- Keeps stray light off the daylight camera's lens in a drone's gimbal, and finishes the opening round it.
- Datum: the housing's front face.
- Housing: an aluminium block, painted light grey, with a round seat 19.5 mm across and 8.2 mm deep. A 10 mm hole goes on from its floor.
- Lens: 9.8 mm across, its rim level with the seat's floor, its crown 2.4 mm further forward. It must not be touched.
- Nothing may stand out of the front face, since the camera tilts close to its surroundings.
- Load: only vibration and its own weight, but it must never come loose in flight.
- Sunlight, dust; 120 a year.

The lens's rim lies 8.2 mm deep in a bright hole, where a straight wall would throw light back onto the glass. The hood replaces that wall with a black cone.

It is turned from 6061 bar, bored, parted off and anodised black. The outside is 19.4 mm, which leaves 0.1 mm on the diameter for adhesive. Bonding suits a part without load and needs no screws beside the lens. A 0.3 mm chamfer at the inner end helps it into the seat. Its length of 8.2 mm equals the seat's depth, so it ends flush with the face.

Inside, the cone opens from 10 mm at the lens to 18.6 mm at the mouth, about 30° to each side. The mouth keeps a rim 0.4 mm wide. At the small end a straight land 0.6 mm long avoids a knife edge next to the glass and continues the housing's 10 mm hole.

The part in CadQuery (millimetres):

```python
"""Lens hood. Origin: the middle of its mouth."""

import cadquery as cq

DAY_D = 10
HOOD_D = 19.4
HOOD_MOUTH_D = 18.6
HOOD_L = 8.2
HOOD_LAND = 0.6
LEAD_IN = 0.3  # chamfer of turned ends


def spun(points):
    """A body of revolution about z from its (r, z) outline."""
    return cq.Workplane("XZ").polyline(points).close().revolve(360, (0, 0), (0, 1))


r = HOOD_D / 2
hood = spun(
    [
        (HOOD_MOUTH_D / 2, 0),
        (r, 0),
        (r, LEAD_IN - HOOD_L),
        (r - LEAD_IN, -HOOD_L),
        (DAY_D / 2, -HOOD_L),
        (DAY_D / 2, HOOD_LAND - HOOD_L),
    ]
)

result = hood
```
